A camera ball tilts on two short shafts, one in each cheek of a yoke. This part carries one shaft's bearing and, round it, either a motor's stator or an angle encoder; the same part should serve both sides. Distances run outward from the ball's centre, in mm.

- The ball's flank turns at 60.
- The cheek has a bore of 28.2 and an outer face at 66, with four M3 inserts on a 52 circle.
- The bearing is a 6801 (12 × 21 × 5), its inner end at 62.5.
- Stator: 40 outside, 8 long, from 73. Its winding, 36.8 across, stands 3.6 beyond each end. The rotor runs inside with 0.5 of air all round.
- Encoder: 40 outside, 4 long, also from 73.
- A cap covers it all, 64 across, its inside on a sphere of 88 radius. Its four screw bosses, 7.6 across, start at 69 in line with the inserts; the same screws hold cap and housing.
- Loads stay under 50 N. 60 a year.

The air gap decides the process. With 0.5 mm round the rotor, bearing and stator must share one axis, so both seats are turned in one chucking from 6061 bar. A printed housing would need machining there anyway.

Bearing and motor go in from the same, outer side. The bearing rests on a lip with an 18 mm bore and is held by retaining compound in a seat of 21.02 mm. The stator's seat is 40.04 mm and starts at 73 mm. Between them the bore is 38 mm, which makes a shoulder for the stator and clears its winding. The encoder has the same diameter and start, so one part does for both sides.

Outside, a 28 mm nose centres the housing in the cheek and ends 1.2 mm short of the moving ball. A flange 60 mm across and 3 mm thick bears on the cheek, with four 3.4 mm holes for the screws. The cup's wall is about 1.8 mm, enough for a light ring that is glued in.

The part in CadQuery (millimetres):

```python
"""Tilt housing. z is the distance from the ball's centre."""

import math
import cadquery as cq

BALL_HALF = 60
YOKE_GAP = 1
YOKE_CHEEK = 5
TILT_X = BALL_HALF + YOKE_GAP + YOKE_CHEEK  # the tilt housings' flanges bear here
TILT_BEARING = (12, 21, 5, 14.9)
TILT_MOTOR = (40, 25.5, 17, 3.6, 12)
STACK = 8
TILT_BEARING_X = 62.5
TILT_STACK_X = 73
TILT_PCD = 52
TILT_FLANGE_D = 60
TILT_FLANGE_T = 3


def sin(degrees):
    return math.sin(math.radians(degrees))


def cos(degrees):
    return math.cos(math.radians(degrees))


def ring_of(count, diameter, start=45):
    return [(diameter / 2 * cos(start + 360 * k / count), diameter / 2 * sin(start + 360 * k / count)) for k in range(count)]


def turned(outline):
    """A piece turned about z from the (radius, z) corners of its half section."""
    return cq.Workplane("XZ").polyline(outline).close().revolve(360, (0, 0, 0), (0, 1, 0))


TILT_SCREWS = ring_of(4, TILT_PCD)


def seat_radius(bearing):
    """A housing bore that holds an outer ring with retaining compound."""
    return bearing[1] / 2 + 0.012


TILT_NOSE_X, TILT_CUP_X = BALL_HALF + YOKE_GAP + 0.2, TILT_STACK_X + STACK + 0.5
TILT_HOUSING_OUTSIDE = [(13.6, TILT_NOSE_X), (14, TILT_NOSE_X + 0.4), (14, TILT_X), (TILT_FLANGE_D / 2, TILT_X), (TILT_FLANGE_D / 2, TILT_X + TILT_FLANGE_T),
                        (21.8, TILT_X + TILT_FLANGE_T), (21.8, TILT_CUP_X)]
TILT_HOUSING_INSIDE = [(TILT_MOTOR[0] / 2 + 0.42, TILT_CUP_X), (TILT_MOTOR[0] / 2 + 0.02, TILT_CUP_X - 0.4), (TILT_MOTOR[0] / 2 + 0.02, TILT_STACK_X), (19, TILT_STACK_X), (19, 68.2),
                       (seat_radius(TILT_BEARING) + 0.4, 68.2), (seat_radius(TILT_BEARING), 67.8), (seat_radius(TILT_BEARING), TILT_BEARING_X), (9, TILT_BEARING_X), (9, TILT_NOSE_X)]

housing = (
    turned(TILT_HOUSING_OUTSIDE + TILT_HOUSING_INSIDE)
    .copyWorkplane(cq.Workplane("XY", origin=(0, 0, TILT_CUP_X)))
    .pushPoints(TILT_SCREWS)
    .hole(2 * 1.7)
)

result = housing
```
